Top of a welded head frame, carrying a torch arm and a wire feeder. Datum: spindle axis and weld plane; x toward the work, y to the back.

- It rests on the front plate, whose outer face is x = −90, and the back plate, outer face x = −465. It spans from the front wall's top at y = −151 to the rear wall at y = 150.
- Torch arm: M10 screws at (−172, −60), (−172, 30), (−172, 118) and (−132, −118).
- Feeder post: foot 112 mm square at (−350, 85), four M8 screws 88 mm apart each way. The full spool overhangs and tips it with about 70 N·m.
- Below, M8 screws at x = −348 and −308, y = −30 and 10 must be reached with a long key after welding.
- A cable passes at (−328, −112).
- 80 yearly, for left and right heads.

Everything on the roof is screwed on from above, and nuts inside the frame would be hard to hold. The plate therefore carries the threads itself. In 12 mm S235 an M10 has 1.2 diameters of thread and an M8 has 1.5.

The feeder's 70 N·m over screws 88 mm apart pulls 70 / 0.088 / 2 = 400 N on each of two M8 screws, which is light.

Four 30 mm holes stand right above the lower screws, wide enough for the 13 mm screw heads and the key. The nearest one ends 4 mm short of the feeder's foot, so it can still be plugged. A fifth hole of the same size passes the cable, so one size of plug or grommet fits all.

The outline is a plain 375 × 301 mm rectangle, laser cut. All holes go through, so one piece, turned over, serves both hands.

CAD program (build123d, mm):

```python
"""Roof plate. x and y count from the spindle axis and weld plane; z = 0 is the plate's underside, 175 above the spindle axis."""

from build123d import *

RAIL_YS = (-210, -10)
BLOCK_PITCH = 40
BLOCK_XS = (28, -328)
FACE_X = -90
BACK_X = -465
PLATE_T = 12
ACCESS_D = 30
FRONT_Y = -216
REAR_Y = 150
SHOULDER = 65
ARM_SCREWS = [(-172, -60), (-172, 30), (-172, 118), (-132, -118)]
POST_AT = (-350, 85)
POST_PITCH = 88
BOX_X = -328
BOX_WAY = (BOX_X, -112)


def grid(dx, dy, at=(0, 0)):
    return [(at[0] + i * dx / 2, at[1] + j * dy / 2) for i in (-1, 1) for j in (-1, 1)]


def outline(points, r=0, mode=Mode.ADD):
    """Sketch: a polygon, its corners rounded by r."""
    face = Face(Wire.make_polygon(points))
    if face.normal_at().Z < 0:
        face = Face(Wire.make_polygon(points[::-1]))
    add(face.fillet_2d(r, face.vertices()) if r else face, mode=mode)


def span(x0, x1, y0, y1, r=0, mode=Mode.ADD):
    """Sketch: a rectangle between its sides."""
    outline([(x0, y0), (x1, y0), (x1, y1), (x0, y1)], r, mode)


def holes(points, d):
    """Sketch: round holes."""
    with Locations(*points):
        Circle(d / 2, mode=Mode.SUBTRACT)


BASE_HOLES = [p for x in BLOCK_XS for y in RAIL_YS for p in grid(BLOCK_PITCH, BLOCK_PITCH, (x, y))]
ROOF_ACCESS = [(x, y) for x, y in BASE_HOLES if x < FACE_X and y > FRONT_Y + SHOULDER]

with BuildPart() as plate:
    with BuildSketch():
        span(BACK_X, FACE_X, FRONT_Y + SHOULDER, REAR_Y, 2)
        holes(ARM_SCREWS, 10)
        holes(grid(POST_PITCH, POST_PITCH, POST_AT), 8)
        holes([BOX_WAY, *ROOF_ACCESS], ACCESS_D)
    extrude(amount=PLATE_T)

result = plate.part
```
